The left boot of a shuffling toy robot is split lengthwise, and this is its outer half, 100,000 a year; it must carry 100 N downward and a 90 N pull on the sole, sideways or lengthwise at 7 mm height. From a datum on the floor in the split, the leg ends 2 mm toward the toe in a foot 18 mm long, from 37.6 to 40 mm high, reaching 4 mm outward and 5.6 mm inward, under a stem 12 mm long. The sole, 87 by 56 mm, holds three 2 mm axles in open slots at 6 mm height, 27 and 16 mm toeward and 21 mm heelward, ending 17.5 mm outward, and sends up a 2.2 mm screw 2 mm toeward and 21 mm outward. The inner half takes 2.6 mm screws 17.5 mm toeward at 34 height and 18 mm heelward at 38, with 5.8 mm sockets from 4 to 5.2 mm inward; the torso's underside is at 67 mm over the split and at 78 mm 12 mm further out.

Splitting the boot lets it close round the leg's foot, so the leg needs no screw of its own. I mould this half in ABS with 1.2 mm walls.

- Two shelves hold the foot from below and above. The upper one, 1.8 mm thick, takes a straight downward pull: both halves together bear on about 56 mm², so 90 N gives 1.6 MPa. Upright ribs brace the shelves.
- A lengthwise pull sets the upper shelf's length. 90 N at 7 mm height has a lever of 34 mm to the shelf, so 3.1 N m; the stem then bears on the boot's top, about 17 mm higher, with 180 N and on the shelf with 270 N. A 17 mm shelf, which ends with the foot, would be only 2.4 mm wide beside the stem's window, 8.6 mm² in both halves together, so it would see 31 MPa in shear, and ABS yields at about 25. So the upper shelf runs 4 mm further at each end, from 14.5 mm toeward to 10.5 mm heelward; 23 mm² in both halves brings the shear to 12 MPa. The ribs above it run in to the split to stiffen it. This counts on both halves, so I ask the inner half's designer for the same shelf and ribs.
- A window through the upper shelf and the boot's top lets the stem through with 0.1 mm to spare.
- Three ribs come down over the axles' ends and keep them in the sole's open slots.
- A lug with a 1.7 mm hole takes the sole's screw.
- Two 5.5 mm posts run 5.2 mm past the split into the inner half's sockets, so they locate the halves as well as hold the screws. Their tips are chamfered.
- A lip 0.8 mm high along the seam keeps the edges in line.
- The top slopes up outward at 32 degrees and stays well under the torso, which rises more steeply. Left solid, the ABS under the slope would be a wedge over 5 mm thick, which would leave sink marks and cool slowly; so four pockets open in the sloping top and run straight outward from the split side, leaving a floor of 1.2 to 1.7 mm, outer walls of 1.2 mm and ribs between them. Walls beside the stem's window keep their full height, because the stem bears there in a lengthwise pull. In a sideways one it can bear on the floor's edge, about 16 mm², where 180 N gives 11 MPa. A hollow under a closed slope would rise away from the split and trap the mould's core.
- Grooves, gills and laces are decoration.

The model, in FreeCAD:

```python
"""Boot outer left."""

import math

import FreeCAD as App
import Part
from FreeCAD import Vector

FAR = 60  # beyond the skin of every shell
WALL, RIB, STOUT = 1.2, 1.0, 1.8  # STOUT: what carries a child's pull
SHELL_DRAFT, RIB_DRAFT = 1.5, 0.6
GROOVE_W, GROOVE_DEEP = 1.0, 0.4
LARGE_PILOT, LARGE_POST = 2.05, 5.5
SMALL_PILOT = 1.7
SPIGOT = 1.2
LEAD = 0.4  # chamfer that leads a post, pin or shaft into its place
LIP_T = 0.58
LIP_H = 0.8
CRANK = (-2, 110)
CARRIER_X = 29.4
STEM_W = 12
STEM_DEEP = 9.6
STEM_FOOT = (18, 37.6, 40)
BOOT_X, SOLE_OFF, BOOT_LOW = 35, -2.5, 6.95
BOOT_ROWS = ((3, 25, 32.5, 26, 21.5, 2.8), (15, 27, 34.5, 27.5, 22.8, 2.8), (28, 26, 35, 28, 23.5, 2.8), (37, 23, 31.5, 25.5, 23, 2.7), (45, 19, 26.5, 22, 21.5, 2.6), (55, 14.5, 19, 16, 19, 2.5), (68, 9, 9, 6, 14, 2.4))
TOE_ROWS = ((2, 46, -2, 26, 21, 2.3), (12, 46.8, -2, 26.6, 21.6, 2.3), (20, 45.5, -2, 25.4, 20.6, 2.3), (27, 41.5, -4, 21.8, 17.5, 2.2), (32, 35.5, -8, 15.5, 12.5, 2.2), (34.6, 29, -13, 8, 6.5, 2.1), (35.2, 25, -17, 4, 3.5, 2))
BOOT_TOP, BOOT_SLANT = 58, 32
ANKLE_Z, ANKLE_R, ANKLE_Y, ANKLE_LEAN = 24.5, 12, 31.5, 8
TOE_LINE = [(-50, 18.5), (-34, 19, 20), (-25.5, 23, 10), (-23.5, 30, 8), (-29, 36)]
SHIN_LINE = [(-21, 35.5), (-14.9, 44.3, 20), (-8.9, 50.4, 3), (2, 49.5, 20), (16, 42.5, 20), (36, 41)]
HEEL_LINE = [(17, 14), (20, 25.5, 10), (38, 28.5)]
GILL_XS, GILL_ZS = (-7, 2), (40.5, 43.3, 46.1)
TONGUE = ((33, -27.6, 6.6), (52, -17.6, 3.4))  # z, x and half width of its ends
BOOT_SCREWS, BOOT_JOINT = ((-17.5, 34), (18, 38)), 4
SOLE_SCREW = (-2, 18.5)
ROLLER_XS = (-27, 21)
PAWL_REACH = 11
AXLE_L = 30
PAWL_X = ROLLER_XS[0] + PAWL_REACH


def slope(degrees):
    return math.tan(math.radians(degrees))


def block(xs, ys, zs):
    """A box between two values on each axis."""
    return Part.makeBox(xs[1] - xs[0], ys[1] - ys[0], zs[1] - zs[0], Vector(xs[0], ys[0], zs[0]))


def rod(d, start, end, draft=0.0):
    """A round post or hole, d across at start, that widens by its draft toward the end."""
    way = Vector(*end) - Vector(*start)
    if not draft:
        return Part.makeCylinder(d / 2, way.Length, Vector(*start), way)
    return Part.makeCone(d / 2, d / 2 + way.Length * slope(draft), way.Length, Vector(*start), way)


def across(axis, at, p):
    """A sketch point on the plane square to an axis; u, v are y, z across x; x, z across y; x, y across z."""
    return {"x": Vector(at, p.x, p.y), "y": Vector(p.x, at, p.y), "z": Vector(p.x, p.y, at)}[axis]


def outline(points, axis="z", at=0, grow=0.0):
    """A closed wire through corners (u, v) or (u, v, radius), moved outward by grow."""
    corners = [Vector(p[0], p[1], 0) for p in points]
    around = lambda items: zip(items[-1:] + items[:-1], items, items[1:] + items[:1])
    sense = math.copysign(1, sum(b.cross(c).z for _, b, c in around(corners)))
    out = lambda a, b: (b - a).normalize().cross(Vector(0, 0, sense))
    moved = [b + (out(a, b) + out(b, c)) * (grow / (1 + out(a, b).dot(out(b, c)))) for a, b, c in around(corners)]
    bends = []
    for p, (a, b, c) in zip(points, around(moved)):
        if len(p) < 3:
            bends.append([across(axis, at, b)])
            continue
        back, on = (a - b).normalize(), (c - b).normalize()
        half = math.acos(back.dot(on)) / 2
        leg = min(p[2] / math.tan(half), 0.47 * (a - b).Length, 0.47 * (c - b).Length)
        bend = [b + back * leg, b + (back + on).normalize() * (leg * (1 - math.sin(half)) / math.cos(half)), b + on * leg]
        bends.append([across(axis, at, q) for q in bend])
    edges = []
    for _, bend, following in around(bends):
        if len(bend) == 3:
            edges.append(Part.Arc(*bend).toShape())
        edges.append(Part.makeLine(bend[-1], following[0]))
    return Part.Wire(edges)


def oblong(u0, u1, v0, v1, *radius):
    return [(u0, v0, *radius), (u1, v0, *radius), (u1, v1, *radius), (u0, v1, *radius)]


def prism(points, axis, start, end, draft=0.0):
    """An outline drawn along an axis from start to end; it widens by its draft on the way."""
    base = outline(points, axis, start)
    if not draft:
        return Part.Face(base).extrude(across(axis, end - start, Vector()))
    spread = abs(end - start) * slope(draft)
    return Part.makeLoft([base, outline(points, axis, end, spread)], True, True)


def stripe(points, width):
    """The outline of a groove or bead that runs along the points."""
    line = [Vector(p[0], p[1], 0) for p in points]
    ways = [(b - a).normalize() for a, b in zip(line, line[1:])]
    turns = zip(ways[:1] + ways, ways + ways[-1:])
    sides = [(a + b).cross(Vector(0, 0, width / 2)) * (1 / (1 + a.dot(b))) for a, b in turns]
    edge = lambda way: [((q + s * way).x, (q + s * way).y, *p[2:]) for p, q, s in zip(points, line, sides)]
    return edge(1) + edge(-1)[::-1]


def turned(points):
    """An outline (radius, y) revolved about the y axis."""
    return Part.Face(outline(points)).revolve(Vector(0, 0, 0), Vector(0, 1, 0), 360)


def even_spline(points, start, end):
    """A smooth cubic through points at even steps of its parameter, with the given derivatives at its ends."""
    last = len(points) - 1
    rates = [start, *((c - a) * 0.5 for a, c in zip(points, points[2:])), end]
    for _ in range(50):
        for i in range(1, last):
            rates[i] = ((points[i + 1] - points[i - 1]) * 3 - rates[i - 1] - rates[i + 1]) * 0.25
    after = [p + m * (1 / 3) for p, m in zip(points, rates)]
    before = [p - m * (1 / 3) for p, m in zip(points, rates)]
    poles = [points[0], after[0], *(after[i] * 2 - before[i + 1] for i in range(1, last)), before[-1], points[-1]]
    curve = Part.BSplineCurve()
    curve.buildFromPolesMultsKnots(poles, [4] + [1] * (last - 1) + [4], [float(k) for k in range(last + 1)], False, 3)
    return curve.toShape()


def half_section(z, left, right, depth, fullness, past):
    """Half a rounded section at height z, which leans in from the parting by the shells' draft. Fullness 2 is an ellipse, 4 nearly square."""
    middle, half, rise = (right - left) / 2, (right + left) / 2, depth + past
    lean = min(slope(SHELL_DRAFT) * rise, 0.6 * half)
    fine = []
    for k in range(201):
        c, s = math.cos(math.radians(0.9 * k)), math.sin(math.radians(0.9 * k))
        up = abs(s) ** (2 / fullness) if 0 < k < 200 else 0
        fine.append(Vector(middle + (half - lean * up) * math.copysign(abs(c) ** (2 / fullness), c), past - rise * up, z))
    run = [0]
    for a, b in zip(fine, fine[1:]):
        run.append(run[-1] + (b - a).Length)
    points, i = [fine[0]], 0
    for k in range(1, 12):
        s = run[-1] * k / 12
        while run[i + 1] <= s:
            i += 1
        points.append(fine[i] + (fine[i + 1] - fine[i]) * ((s - run[i]) / (run[i + 1] - run[i])))
    points.append(fine[-1])
    ways = [Vector(-lean, -way * rise, 0).normalize() * (run[-1] / 12) for way in (1, -1)]
    return Part.Wire([even_spline(points, *ways), Part.makeLine(points[-1], points[0])])


def flowing(rows, count):
    """Rows at even steps, on curves that pass through the given ones and never overshoot them."""
    steps = [math.hypot(b[0] - a[0], max(abs(v - u) for u, v in zip(a[1:5], b[1:5]))) for a, b in zip(rows, rows[1:])]
    rates = [[(v - u) / h for u, v in zip(a, b)] for a, b, h in zip(rows, rows[1:], steps)]
    slopes = [rates[0], *([2 * p * q / (p + q) if p * q > 0 else 0 for p, q in zip(a, b)] for a, b in zip(rates, rates[1:])), rates[-1]]
    out = []
    for i in range(count):
        s, k = i * sum(steps) / (count - 1), 0
        while k < len(steps) - 1 and s > steps[k]:
            s, k = s - steps[k], k + 1
        t, h = s / steps[k], steps[k]
        out.append([(1 + 2 * t) * (1 - t) ** 2 * a + t * (1 - t) ** 2 * h * p + t * t * (3 - 2 * t) * b + t * t * (t - 1) * h * q for a, b, p, q in zip(rows[k], rows[k + 1], slopes[k], slopes[k + 1])])
    return out


def lofted(rows, grow, past, count):
    """The front half of a sculpted body. A row is (z, reach to -x, to +x, to -y, to +y, fullness); the half lies at y < past; grow moves its skin outward."""
    rows, sections = flowing(rows, count), []
    for below, row, above in zip(rows[:1] + rows[:-1], rows, rows[1:] + rows[-1:]):
        slopes = [(above[i] - below[i]) / (above[0] - below[0]) for i in range(1, 5)]
        mean = sum(slopes) / 4
        lift = -grow * mean / math.hypot(1, mean)
        left, right, front, _ = (size + s * lift + grow * math.hypot(1, s) for size, s in zip(row[1:5], slopes))
        sections.append(half_section(row[0] + lift, left, right, front, row[5], past))
    return Part.makeLoft(sections, True, False, False, 8)


def stadium(width, height, v, u=0):
    return oblong(u - width / 2, u + width / 2, v - height / 2, v + height / 2, height)


def rib(us, vs, start):
    """A rib along the pull, from its edge at start out to a shell's wall."""
    return prism(oblong(*us, *vs), "y", start, -FAR, RIB_DRAFT)


def screw_post(x, z):
    """A post that is LARGE_POST across behind its chamfered tip, and widens by its draft toward the root."""
    r, tip = LARGE_POST / 2, BOOT_JOINT + SPIGOT
    root = r + (tip + FAR) * slope(RIB_DRAFT)
    return turned([(0, tip), (r - LEAD, tip), (r, tip - LEAD), (root, -FAR), (0, -FAR)]).translated(Vector(x, 0, z))


def pilot_hole(x, z, depth):
    """The tapered hole in which a tapping screw forms its thread."""
    return rod(LARGE_PILOT, (x, BOOT_JOINT + SPIGOT + 0.2, z), (x, BOOT_JOINT - depth, z), -RIB_DRAFT)


def seam_line(room):
    """The edge of a shell's room at the parting."""
    parting = Part.Face(outline(oblong(-300, 300, -300, 300), "y", 0))
    return max(room.common(parting).Faces, key=lambda face: face.Area).OuterWire


def plain(edge):
    """An edge of an offset wire as a line, an arc or a plain spline."""
    points = edge.discretize(7)
    ends = [v.Point for v in edge.Vertexes]
    points[0] = min(ends, key=points[0].distanceToPoint)
    points[-1] = min(ends, key=points[-1].distanceToPoint)
    curve = edge.Curve
    if isinstance(curve, Part.Line):
        return Part.makeLine(points[0], points[-1])
    if isinstance(curve, Part.Circle):
        return Part.Arc(points[0], points[3], points[-1]).toShape()
    spline = Part.BSplineCurve()
    spline.interpolate(points)
    return spline.toShape()


def seam_band(line, outer, inner, start, end):
    """A band along a seam, between two distances outward from its line."""
    rim, hole = (Part.Face(Part.Wire(Part.sortEdges([plain(edge) for edge in line.makeOffset2D(grow).Edges])[0])) for grow in (outer, inner))
    return rim.cut(hole).Faces[0].translated(Vector(0, start, 0)).extrude(Vector(0, end - start, 0))


def lip(line):
    """The inner half of a shell's wall, which runs on past the parting."""
    return seam_band(line, LIP_T, 0.03, -0.2, LIP_H)


def shaft_of_boot(grow=0.0):
    return lofted(BOOT_ROWS, grow, 0.6 + 0.03 * grow, 16)


def toe(grow=0.0):
    return lofted(TOE_ROWS, grow, 0.9 + 0.03 * grow, 14)


def ankle(depth):
    r, out = ANKLE_R - depth, ANKLE_Y - depth
    if depth:
        disc = turned([(0, -17), (r + 3, -17), (r, -out), (0, -out)])
    else:
        disc = turned([(0, -18), (r + 2.8, -18), (r, -out, 1.6), (r - 2.6, -out), (r - 3, -out - 0.5), (0, -out - 0.5)])
    return disc.rotated(Vector(0, -out, 0), Vector(1, 0, 0), -ANKLE_LEAN).translated(Vector(0, 0, ANKLE_Z))


def over_boot():
    """All above the boot's top, which slants down toward the other leg."""
    level = lambda y: BOOT_TOP - y * slope(BOOT_SLANT)
    return prism([(-20, level(-20)), (30, level(30)), (30, 90), (-20, 90)], "x", -FAR, FAR)


def under_boot():
    return prism([(1, BOOT_LOW - 0.01), (-40, BOOT_LOW + 0.36), (-40, -5), (1, -5)], "x", -FAR, FAR)


def boot_room(depth):
    room = shaft_of_boot(-depth).fuse([toe(-depth), ankle(depth)])
    return room.cut(prism([(-30, BOOT_TOP - depth / 2 - 1), (2, BOOT_TOP - depth / 2), (2, 90), (-30, 90)], "x", -FAR, FAR))


STEM_Y = BOOT_X - CARRIER_X - STEM_DEEP


def stem_window():
    return prism(oblong(CRANK[0] - STEM_W / 2 - 0.1, CRANK[0] + STEM_W / 2 + 0.1, STEM_FOOT[2], 70), "y", STEM_Y - 0.1, 3, RIB_DRAFT)


def boot_lip(room, spare):
    """The seam's lip, between the sole and the top; it skips the lines that cross it."""
    lines = [prism(stripe(line, 2.6 + 2 * spare), "y", -3, 3) for line in (TOE_LINE, SHIN_LINE[-2:], HEEL_LINE)]
    ends = [block((-FAR, FAR), (-3, 3), zs) for zs in ((-5, BOOT_LOW + 1 + spare), (BOOT_TOP - 4 - spare, 90))]
    return lip(seam_line(room)).cut(lines + ends)


def boot_skin():
    (z0, x0, _), (z1, x1, _) = TONGUE
    tongue_at = lambda z, x, w: outline([(x - 0.2, 1), (x + 0.5, -w), (x + 7, -w - 0.4), (x + 7, 1)], "z", z)
    seam = lambda line: prism(stripe(line, GROOVE_W - 0.2), "y", 2, -32, RIB_DRAFT)
    groove_floor = shaft_of_boot(-GROOVE_DEEP)
    skin = shaft_of_boot().cut([seam(line).cut(groove_floor) for line in (SHIN_LINE, HEEL_LINE)])
    gill_skin = shaft_of_boot(0.7)
    skin = skin.fuse([gill_skin.common(prism(stadium(GILL_XS[1] - GILL_XS[0], 1.6, z, sum(GILL_XS) / 2), "y", -14, -30, -RIB_DRAFT)) for z in GILL_ZS])
    skin = skin.fuse(toe().cut(seam(TOE_LINE).cut(toe(-GROOVE_DEEP))))
    skin = skin.fuse([ankle(0), Part.makeLoft([tongue_at(*end) for end in TONGUE], True, True)])
    laces = [(x0 + (x1 - x0) * k / 5, z0 + (z1 - z0) * k / 5) for k in range(1, 5)]
    skin = skin.cut([rod(1.5, (x, 2, z), (x + 0.3, -7, z)) for x, z in laces])
    return skin.cut(over_boot())


def boot_half(room):
    # Two webbed shelves hold the stem's foot, three ribs keep the axles down, and a lug takes the sole's screw
    foot, low, high = STEM_FOOT
    # The upper shelf runs on past the foot, and its ribs in to the split, for a lengthwise pull
    shelves = [rib((CRANK[0] - reach, CRANK[0] + reach), zs, 0) for reach, zs in ((foot / 2 - 0.5, (low - 0.1 - WALL, low - 0.1)), (foot / 2 + 3.5, (high + 0.1, high + 0.1 + STOUT)))]
    shelves += [rib((x - RIB / 2, x + RIB / 2), zs, start) for x in (CRANK[0] - 7.2, CRANK[0] + 7.2) for zs, start in (((low - 4, high + 1), STEM_Y - 0.2), ((high + 1, high + 8), 0))]
    keepers = [rib((x - 0.6, x + 0.6), (0, BOOT_LOW + tall), SOLE_OFF - (AXLE_L / 2 - 3)) for x, tall in ((ROLLER_XS[0], 10), (PAWL_X, 3), (ROLLER_XS[1], 10))]
    x, y = SOLE_SCREW[0], SOLE_OFF - SOLE_SCREW[1]
    lug = rib((x - 2.4, x + 2.4), (0, BOOT_LOW + 5.2), y + 2.4)
    posts = [screw_post(*at) for at in BOOT_SCREWS]
    # The posts stand past the parting, so the skin gets stock there to cut them from
    stock = [rod(LARGE_POST + 2, (px, 0.3, pz), (px, BOOT_JOINT + SPIGOT + 0.8, pz)) for px, pz in BOOT_SCREWS]
    beyond = block((-100, 100), (0, 100), (-100, 100))
    hollow = room.fuse(beyond).cut([*shelves, *keepers, lug, *posts])
    half = boot_skin().fuse(stock).cut(hollow)
    half = half.cut(under_boot())
    return half.cut([stem_window(), rod(SMALL_PILOT, (x, y, 0), (x, y, BOOT_LOW + 6.5))])


def top_pockets():
    """They open in the sloping top and run along the pull; walls stay beside the stem's window, and a rib behind it."""
    spans = ((RIB / 2, STEM_W / 2 - 0.1), (STEM_W / 2 + 0.1 + WALL, 20))  # from the stem's middle
    inner = shaft_of_boot(-WALL)
    return [inner.common(prism(oblong(CRANK[0] + way * u0, CRANK[0] + way * u1, BOOT_TOP + 0.5, 70), "y", 0, -20, -RIB_DRAFT)) for way in (1, -1) for u0, u1 in spans]


def make_boot_outer_left():
    room = boot_room(WALL)
    half = boot_half(room).cut(top_pockets())
    half = half.fuse(boot_lip(room, 0.2))
    half = half.cut([pilot_hole(x, z, 16) for x, z in BOOT_SCREWS])
    return half.removeSplitter()


result = make_boot_outer_left()
Part.show(result)
```
